Drive axle for the wheel in a toy robot's foot. It carries a plastic gear and a plastic wheel clutch, both pressed on from opposite ends.

All distances are from the inner end.
- Bearings of 2.15 mm bore: 1.2 to 2.6 mm, 10.8 to 12.1 mm, and 18.2 to 21 mm.
- Clutch: 1.96 mm bore, 4.2 to 10.5 mm.
- Gear: 1.96 mm bore, up to 18 mm. Its inner end must stop at 12.5 mm, and has a recess 3.4 mm across and 0.45 mm deep.
- Torque: 50 mN·m, where the clutch slips.
- Load: 34 N up at the wheel, 7 mm from the end, when a child leans on the toy.
- 400,000 a year.

The gear's place along the axle sets its mesh and side play, so I want a solid stop, not a press depth that depends on the operator. Cold heading upsets a collar on 2 mm wire in one blow, with almost no waste; turning would cut most of a 3.2 mm bar away.

The collar is 3.2 mm across and 0.7 mm thick, from 12.25 to 12.95 mm. It seats in the gear's recess and keeps 0.15 mm from the bearing beside it. The axle is 22 mm long, so it runs through all three bearings, and its ends are chamfered by 0.2 mm to enter the bores.

Leaned on, it bends between the first two bearings: 34 x 5.1 x 4.45 / 9.55 = 81 N·mm, or about 103 MPa. The torque adds 32 MPa of shear. Headed low-carbon steel carries both. Knurls under gear and clutch pass the torque, and nickel plating keeps off rust.

The model, in CadQuery:

```python
"""Axle. Its gear is pressed against the collar. It is knurled under the clutch and the gear, and drawn plain"""

import cadquery as cq

GEAR_X = 4.3
SHAFT_D = 2
AXLE_X = -8.2
AXLE_L = 22
AXLE_COLLAR = (3.2, GEAR_X - 0.25, GEAR_X + 0.45)


def axle_profile():
    r, tip, collar, low, high = SHAFT_D / 2, 0.2, AXLE_COLLAR[0] / 2, AXLE_COLLAR[1] - AXLE_X, AXLE_COLLAR[2] - AXLE_X
    return [(0, 0), (r - tip, 0), (r, tip), (r, low), (collar, low), (collar, high), (r, high), (r, AXLE_L - tip), (r - tip, AXLE_L), (0, AXLE_L)]


result = cq.Workplane("XZ").polyline(axle_profile()).close().revolve(360, (0, 0, 0), (0, 1, 0))
```
